A battery drawer slides out of the rear of a robot and needs something to pull it by, at its outer end and again just behind the battery. M4 studs stand on the drawer's floor 113 mm either side of the centreline, with side walls at 126 mm and an air opening 170 mm wide between them. The one behind the battery also stops it from sliding back, and carries a fuse holder with two M4 screws 62 mm apart. Holder and plugs rise 30 mm, and the battery's own plugs start 112 mm above the drawer's floor. Allow for a hand pull of 150 N. One part should serve both places, 400 a year.

Fingers need room underneath and the fuse needs a flat top, so the part is a low bridge: a top hat 45 mm high and 204 mm wide outside, in a strip 30 mm wide. That leaves 43 mm of clear height for the hand. With the fuse holder's 30 mm on top it reaches 75 mm, 37 mm below the battery's plugs. The legs stand outside the 170 mm air opening.

It is laser cut from 1.9 mm DC01 and bent. Tumbling takes the sharp edges off before zinc plating, since people grip it. The pull acts along the strip's width, where the legs are stiff: 75 N x 43 mm / 285 mm³ = 11 MPa in each.

The feet have 5.5 mm holes for the studs. Two 5.4 mm holes, 62 mm apart, take clinch nuts for the fuse holder; at the outer place they stay empty, which is cheaper than a second part.

The model, in FreeCAD:

```python
"""Drawer handle."""

import FreeCAD as App
import Part
from FreeCAD import Vector

T_POST = 1.9
LOOSE = {4: 5.5, 6: 7.5}  # through welded pieces and across bends
CLINCH_HOLE = {3: 4.2, 4: 5.4, 6: 8.7}
STUD_X = 113
HAT_W = 244
STRAP_W = 30
HANDLE_W = 204
HANDLE_H = 45
UNIT_HOLES = 62


def pair(pitch, at=(0, 0), along="y"):
    return [(at[0] + s * pitch / 2 * (along == "x"), at[1] + s * pitch / 2 * (along == "y")) for s in (1, -1)]


def hat(width, top, height, t):
    """A top-hat section across x that stands on z = 0; top and height are outside sizes."""
    near = [(width / 2, 0), (top / 2 - t, 0), (top / 2 - t, height - t)]
    far = [(width / 2, t), (top / 2, t), (top / 2, height)]
    corners = [(-x, z) for x, z in near] + near[::-1] + far + [(-x, z) for x, z in far[::-1]]
    points = [Vector(x, 0, z) for x, z in corners]
    return Part.Face(Part.makePolygon(points + points[:1]))


def bend_edges(shape, corners):
    """The edges along y at the corners (x, z), on both sides of x = 0."""
    found = []
    for e in shape.Edges:
        if e.BoundBox.YLength < STRAP_W - 0.01:
            continue
        c = e.CenterOfMass
        if any(abs(abs(c.x) - x) < 0.01 and abs(c.z - z) < 0.01 for x, z in corners):
            found.append(e)
    return found


section = hat(HAT_W, HANDLE_W, HANDLE_H, T_POST)
section.translate(Vector(0, -STRAP_W / 2, 0))
handle = section.extrude(Vector(0, STRAP_W, 0))

# the inside radius of the bends is one thickness
inside = [(HANDLE_W / 2, T_POST), (HANDLE_W / 2 - T_POST, HANDLE_H - T_POST)]
outside = [(HANDLE_W / 2 - T_POST, 0), (HANDLE_W / 2, HANDLE_H)]
handle = handle.makeFillet(T_POST, bend_edges(handle, inside))
handle = handle.makeFillet(2 * T_POST, bend_edges(handle, outside))

holes = []
for x, y in pair(2 * STUD_X, along="x"):
    holes.append(Part.makeCylinder(LOOSE[4] / 2, HANDLE_H + 2, Vector(x, y, -1)))
for x, y in pair(UNIT_HOLES, along="x"):
    holes.append(Part.makeCylinder(CLINCH_HOLE[4] / 2, HANDLE_H + 2, Vector(x, y, -1)))
handle = handle.cut(holes)

result = handle
Part.show(result)
```
